One of the two walls of a cable reel; it carries drum, cable guide and panels. Places are (back from the reel's front, above the ground), in mm.

- Drum bearing (335, 295): four M8 on a 64 square, 25 shaft passing out. Slip ring arm: M5 at (335, 365).
- Guide rod (72, 458) and stay rod (160, 435): M6.
- Guide screw's bearing (105, 282): M6 at 27 above and below.
- Castor (493, 55): M8.
- Panels, M4: (13, 77), (13, 282), (62.5, 58), (292.5, 58), (427.5, 58), (527, 125), (527, 435), (170, 507), (495, 507).
- An encoder, 48 across, comes within 3 mm of the wall at (104, 371). No finger may be trapped; ISO 13854 asks for 25.
- Cable pull forward: 255 N at height 395. The wall needs a strap point against it.
- Box: 540 deep, from 45 to 520 high. Outdoors. 200 a year.

All interfaces are holes in one plane, so the wall is a flat laser-cut plate of 5052, 4.76 mm thick. One cut places every bearing and rod relative to the others, and the sheet stays bare outdoors.

The encoder's crushing gap cannot be widened without a wider box. Instead the wall is opened there: a 100 mm hole leaves (100 − 48) / 2 = 26 mm all round for a finger.

For the strap an ear stands out at the back, with a 20 mm eye at a height of 390 mm. That is within 6 mm of the cable's line, so strap and cable pull against each other without tipping the reel. The ear has a 22 mm radius and leaves 12 mm of metal round the eye.

The upper front corner is cut away in a long curve. Edges and the large hole are deburred by hand.

CAD program (CadQuery, mm):

```python
"""Left side."""

import cadquery as cq

SIDES = (1, -1)  # the signs that set holes on either side of a centre
CLEAR = {2: 2.4, 2.5: 2.9, 3: 3.4, 4: 4.5, 5: 5.5, 6: 6.6, 8: 9, 10: 10.5}
REEL_SIDE = 4.76
REEL_LOW = 45
REEL_TOP = 520
REEL_SILL = 312
REEL_DEEP = 540
FLANGE_HOLE = 13
ENCODER_HOLE = 100
ANCHOR_AT, ANCHOR_R, ANCHOR_EYE, ANCHOR_BLEND = (REEL_DEEP + 16, 390), 22, 20, 10  # a strap through these eyes takes the tether's pull at its own height
DRUM_Y = 335
DRUM_Z = 295
STUB_D = 25
DRUM_BEARING_BOLTS = [(a * 32, b * 32) for a in SIDES for b in SIDES]
RING_ARM = 70  # the slip ring's torque arm
GUIDE_Y = 72
GUIDE_Z = 458
STAY_Y = 160
STAY_Z = 435
SCREW_Y = 105
SCREW_Z = 282
SCREW_BEARING_BOLT = 27
COUNTER_Y = 104
COUNTER_Z = 371
CASTOR_Y = 493
CASTOR_R = 55
FLOOR_FROM = 2.5
PANEL_SCREWS = [
    *[(FLANGE_HOLE, REEL_SILL - s) for s in (30, 235)],  # front
    *[(FLOOR_FROM + s, REEL_LOW + FLANGE_HOLE) for s in (60, 290, 425)],  # floor
    *[(REEL_DEEP - FLANGE_HOLE, REEL_LOW + s) for s in (80, 390)],  # back
    *[(REEL_DEEP - s, REEL_TOP - FLANGE_HOLE) for s in (45, 370)],  # top
]


def turned_about(centre, spots):
    return [(centre[0] + a, centre[1] + b) for a, b in spots]


DRUM_BOLTS = turned_about((DRUM_Y, DRUM_Z), DRUM_BEARING_BOLTS)
SCREW_BOLTS = [(SCREW_Y, SCREW_Z + s * SCREW_BEARING_BOLT) for s in SIDES]


def drilled(plate, spots, d):
    """Round holes right through the plate."""
    face = cq.Workplane("XY", origin=(0, 0, REEL_SIDE))
    return plate.copyWorkplane(face).pushPoints(spots).hole(d)


def reel_side():
    """What both sides share, drawn in the reel's y and z."""
    plate = (
        cq.Workplane("XY")
        .polyline([(0, REEL_LOW), (REEL_DEEP, REEL_LOW), (REEL_DEEP, REEL_TOP), (58, REEL_TOP), (0, 385)])
        .close()
        .extrude(REEL_SIDE)
    )
    for corner, r in (
        ((58, REEL_TOP), 95),
        ((0, 385), 300),
        ((0, REEL_LOW), 4),
        ((REEL_DEEP, REEL_LOW), 4),
        ((REEL_DEEP, REEL_TOP), 4),
    ):
        plate = plate.edges("|Z").edges(cq.selectors.NearestToPointSelector((*corner, REEL_SIDE / 2))).fillet(r)

    # the anchor's ear, from inside the plate to round its eye
    ear_from, ear_to = REEL_DEEP - 2 * ANCHOR_R, ANCHOR_AT[0] + ANCHOR_R
    ear = (
        cq.Workplane("XY")
        .center((ear_from + ear_to) / 2, ANCHOR_AT[1])
        .slot2D(ear_to - ear_from, 2 * ANCHOR_R)
        .extrude(REEL_SIDE)
    )
    plate = (
        plate.union(ear)
        .edges("|Z")
        .edges(
            cq.selectors.BoxSelector(
                (REEL_DEEP - 1, ANCHOR_AT[1] - ANCHOR_R - 1, -1),
                (REEL_DEEP + 1, ANCHOR_AT[1] + ANCHOR_R + 1, REEL_SIDE + 1),
            )
        )
        .fillet(ANCHOR_BLEND)
    )

    for spots, d in (
        (PANEL_SCREWS, CLEAR[4] + 0.5),
        (DRUM_BOLTS + [(CASTOR_Y, CASTOR_R)], CLEAR[8]),
        (SCREW_BOLTS + [(GUIDE_Y, GUIDE_Z), (STAY_Y, STAY_Z)], CLEAR[6]),
        ([ANCHOR_AT], ANCHOR_EYE),
    ):
        plate = drilled(plate, spots, d)
    return plate


def make_left_side():
    side = reel_side()
    for spot, d in (
        ((DRUM_Y, DRUM_Z + RING_ARM), CLEAR[5]),
        ((DRUM_Y, DRUM_Z), STUB_D + 5),
        ((COUNTER_Y, COUNTER_Z), ENCODER_HOLE),
    ):
        side = drilled(side, [spot], d)
    return side


result = make_left_side()
```
